A small camera rides beside the gripper on a robot's wrist and needs something to sit on.

- Seat on the wrist: a flat lug face about 29 mm wide, with two M4 threads, 8 mm deep and 14 mm apart across the tool's axis. M4 x 10 screws are used, with heads 7 mm across and 4 mm high.
- Wrist barrel: its skin lies 10.5 mm behind the plane of that face. Its front end is 10 mm ahead of the screws' line, and the bracket may not pass it, so as to leave the tool free.
- Camera: two 4 mm holes, 20 mm apart along the tool's axis, behind the screws.
- The camera lies flat on the outer face, over the M4 screws if need be.
- Load: a few newtons.
- Needed: 200 a year.

A plain bar does the job: 26 mm wide, a little less than the lug, 58 mm long and 11 mm thick, with 5 mm corners. I mill it from 6061 flat bar in two set-ups and anodise it black, which keeps reflections away from the camera.

Its front end is level with the wrist barrel's, 10 mm ahead of the M4 screws. The rest runs back 48 mm, beside the barrel and 10.5 mm clear of it. The two camera holes lie 22 and 42 mm behind the screws.

The thickness lets the M4 heads disappear. Their counterbores are 8 mm across and 7 mm deep, so a 4 mm head ends 3 mm below the face and the camera can lie over it. The 4 mm left under the heads gives an M4 x 10 a hold of 6 mm in the lug.

The model, in FreeCAD:

```python
"""Camera bracket. Stands on the lug, clear of the tool barrel, and takes a camera."""

import FreeCAD as App
import Part
from FreeCAD import Vector

TOOL_FACE = 45
TOOL_PROUD = 6
BRACKET_THICK = 11
BRACKET_WIDE = 26
BRACKET_LONG = 58
BRACKET_SCREWS = 14
BRACKET_SCREW_Y = 29
CLEAR = {2: 2.4, 2.5: 2.9, 3: 3.4, 4: 4.5, 6: 6.6, 8: 9, 10: 11}

BRACKET_HOLES = [(-BRACKET_SCREWS / 2, 0), (BRACKET_SCREWS / 2, 0)]
BRACKET_END = TOOL_FACE - TOOL_PROUD - BRACKET_SCREW_Y
CAMERA_HOLES = [(0, -22), (0, -42)]
BRACKET_CORNER, BRACKET_SINK = 5, 7

bracket = Part.makeBox(
    BRACKET_WIDE,
    BRACKET_LONG,
    BRACKET_THICK,
    Vector(-BRACKET_WIDE / 2, BRACKET_END - BRACKET_LONG, 0),
)
corners = [e for e in bracket.Edges if e.BoundBox.ZLength > BRACKET_THICK / 2]
bracket = bracket.makeFillet(BRACKET_CORNER, corners)

holes = []
for x, y in BRACKET_HOLES:
    holes.append(Part.makeCylinder(CLEAR[4] / 2, BRACKET_THICK + 2, Vector(x, y, -1)))
    holes.append(Part.makeCylinder(4, BRACKET_SINK + 1, Vector(x, y, BRACKET_THICK - BRACKET_SINK)))
for x, y in CAMERA_HOLES:
    holes.append(Part.makeCylinder(2, BRACKET_THICK + 2, Vector(x, y, -1)))

for hole in holes:
    bracket = bracket.cut(hole)

result = bracket.removeSplitter()
Part.show(result)
```
